This piece is the floor of a small quadcopter and carries everything else. Origin midway between the motors, nose toward −y, sizes in mm.

- Motors at (±64.8, −42.8) and (±58.4, 42.8): four M2 screws on 9 to 12 circles, with a shaft clip up to 4 across in the middle. Each pulls up with 4 N.
- Two flight boards, M2 on 20 x 20, centred at (0, −19.5) and (0, 17).
- M3 standoffs, 5 across, at (±15.7, −42.5) and (±10, 36.5).
- M2 posts, 5 across, at (0, −35.8) and (±21.5, 13.2).
- Two upright camera plates enter from above by tabs 2 x 4.8, long side along y, at x = ±11.2 and y = −42.5 and −53.2. They must not rattle.
- Mass at most 25 g, cost at most 2.50 euros.
- Outdoor use with constant vibration. 1,500 a year.

The long arms decide this plate. From a front motor to the body is about 50 mm, so 4 N gives 200 N mm at the root. An arm 10 mm wide and 3 mm thick has a modulus of 15 mm³ and sees 13 MPa. Phenolic laminate carries that, but it is too limp for this plate. At 8 GPa a front arm gives 4 × 50³ / (3 × 8000 × 22.5) = 0.9 mm under full thrust. With some 12 g of motor and propeller on its end it rings near 95 Hz, where the flight controller still has to steer and cannot filter the shake out. In phenolic 4 mm thick the plate would weigh about 29 g, over the limit.

So I cut the plate from 3 mm carbon-epoxy sheet, 3K twill, with its 0/90 fibres along x and y. Even at their angle to the fibres the front arms are then over three times as stiff and ring near 180 Hz, and the plate weighs about 24 g. The blank alone costs over 4 euros, so the plate misses the limit of 2.50 euros. Glass-epoxy costs less, but at this thickness the plate would weigh 28 g. I find no sheet that meets stiffness, mass and cost together, so the lead engineer must decide on a higher cost limit before any are ordered. Carbon also conducts, so the flight boards must stand on spacers, clear of the plate.

I rout it in one piece, arms included, with R3 blends where the arms meet the body. Windows between the board holes and in the nose save mass, and their R1.1 corners suit a 2 mm cutter.

Each motor seat has a 4.5 mm centre hole and four radial slots 2.2 mm wide, which cover every circle from 9 to 12 mm. The tab slots are 2.1 × 5.6 mm with R0.6 corners. A tab's square edges meet those round corners, which hold it within 0.05 mm each way.

CAD program (CadQuery, mm):

```python
"""Bottom plate."""

import cadquery as cq

M2_HOLE, M3_HOLE = 2.2, 3.2  # ISO 273, fine
BOTTOM_T = 3  # 3K twill carbon-epoxy sheet, 0/90 along x and y, matt
CHEEK_T = 2
WINDOW_R = 1.1
FRONT_X, FRONT_Y = 15.7, -42.5
REAR_X, REAR_Y = 10, 36.5
STANDOFFS = [(s * x, y) for x, y in ((FRONT_X, FRONT_Y), (REAR_X, REAR_Y)) for s in (-1, 1)]
NOSE_POST_Y, EAR_X, EAR_Y = -35.8, 21.5, 13.2
POSTS = [(0, NOSE_POST_Y), (-EAR_X, EAR_Y), (EAR_X, EAR_Y)]
CAMERA_W = 20.4
CHEEK_X = (CAMERA_W + CHEEK_T) / 2
TAB_PITCH = 10.7
SLOT_W, SLOT_L, SLOT_R = CHEEK_T + 0.1, 5.6, 0.6  # the round corners locate a tab within 0.05 each way
MOTOR_Y = 42.8
ARMS = [(64.8, -MOTOR_Y, -16.5), (58.4, MOTOR_Y, 31.5)]  # motor x, y and sweep: 150 from a front motor to the opposite rear one
MOTOR_SEATS = [(s * x, y, sweep if s > 0 else 180 - sweep) for x, y, sweep in ARMS for s in (1, -1)]
ARM_L, ARM_W = 52, 10
WAIST_X, NOSE_X, NOSE_Y, TAIL_Y, EAR_EDGE_X = 16.5, 19.1, -59, 40.3, EAR_X + 3
BODY = [(5.5, -54.2, 2), (9.2, NOSE_Y, 1), (13.2, NOSE_Y, 1.5), (NOSE_X, -51.5, 20), (NOSE_X, -30, 0), (WAIST_X, -30, 0),
        (WAIST_X, 7.4, 1.5), (EAR_EDGE_X, 10.9, 2.5), (EAR_EDGE_X, 20, 0), (17.5, 20, 0), (13.2, TAIL_Y, 2), (7.4, TAIL_Y, 1.5), (4, 34.7, 1.5)]
ARM_ROOTS = [(NOSE_X, -34.5, 3), (WAIST_X, -23.3, 3), (EAR_EDGE_X, 16.3, 3), (17, 23.2, 3)]  # blends between arms and body
MOTOR_PAD = [(-9, ARM_W / 2, 3), (-5.7, 7.8, 2.5), (-3.1, 7.8, 2.5), (-1.1, 6.2, 1.5), (1.1, 6.2, 1.5), (3.1, 7.8, 2.5),
             (6.2, 7.8, 2.5), (8.4, 5.6, 2), (8, 2.8, 1.2), (11.6, 0, 2.2)]  # along and across the arm
MOTOR_BORE, MOTOR_PCD_MIN, MOTOR_PCD_MAX = 4.5, 9, 12  # 11xx to 14xx motors, 4 x M2
STACK = 20  # 20 x 20 flight boards, M2: up to 27 square on the front seat, 30 on the rear
STACK_YS = (-19.5, 17)
STACK_WINDOW = [(2.3, 0, WINDOW_R), (6.5, -4.7, WINDOW_R), (10.3, -4.7, WINDOW_R), (10.3, 4.7, WINDOW_R), (6.5, 4.7, WINDOW_R)]  # one of the four round the centre of each stack
NOSE_WINDOW = [(2.1, -50.1, WINDOW_R), (4, -41.6, WINDOW_R), (0, -39.1, WINDOW_R)]


def outline(corners):
    """A sketch through corners (x, y, radius)."""
    points = [c[:2] for c in corners]
    sketch = cq.Sketch().polygon(points + points[:1])
    for x, y, r in corners:
        if r:
            sketch = sketch.vertices(cq.selectors.NearestToPointSelector((x, y, 0))).fillet(r).reset()
    return sketch


def both_sides(half):
    return half + [(-x, y, r) for x, y, r in reversed(half) if x]


motors = [cq.Location((x, y, 0), (0, 0, 1), sweep) for x, y, sweep in MOTOR_SEATS]
side = [(-ARM_L, ARM_W / 2, 0)] + MOTOR_PAD
arm = outline([(u, -v, r) for u, v, r in side] + side[-2::-1])
body, stack_window, nose_window = outline(both_sides(BODY)), outline(STACK_WINDOW), outline(both_sides(NOSE_WINDOW))

plate = cq.Workplane("XY").placeSketch(body).extrude(BOTTOM_T)
for motor in motors:
    plate = plate.union(cq.Workplane("XY").placeSketch(arm.moved(motor)).extrude(BOTTOM_T))
for x, y, r in both_sides(ARM_ROOTS):
    plate = plate.edges("|Z").edges(cq.selectors.NearestToPointSelector((x, y, BOTTOM_T / 2))).fillet(r)

# windows
windows = [nose_window] + [
    stack_window.moved(cq.Location((0, y, 0), (0, 0, 1), angle)) for y in STACK_YS for angle in (0, 90, 180, 270)
]
plate = plate.cut(cq.Workplane("XY").placeSketch(*windows).extrude(BOTTOM_T))

# motor seats
for motor in motors:
    plate = plate.cut(
        cq.Workplane(cq.Plane(motor))
        .circle(MOTOR_BORE / 2)
        .polarArray((MOTOR_PCD_MIN + MOTOR_PCD_MAX) / 4, 45, 360, 4)
        .slot2D((MOTOR_PCD_MAX - MOTOR_PCD_MIN) / 2 + M2_HOLE, M2_HOLE)
        .extrude(BOTTOM_T)
    )

# tab slots
plate = plate.cut(
    cq.Workplane("XY")
    .center(0, FRONT_Y - TAB_PITCH / 2)
    .rarray(2 * CHEEK_X, TAB_PITCH, 2, 2)
    .rect(SLOT_W, SLOT_L)
    .extrude(BOTTOM_T)
    .edges("|Z")
    .fillet(SLOT_R)
)

stack_holes = [(sx * STACK / 2, y + sy * STACK / 2) for y in STACK_YS for sx in (-1, 1) for sy in (-1, 1)]
result = (
    plate.faces(">Z")
    .workplane(origin=(0, 0, BOTTOM_T))
    .pushPoints(STANDOFFS)
    .hole(M3_HOLE)
    .pushPoints(POSTS + stack_holes)
    .hole(M2_HOLE)
)
```
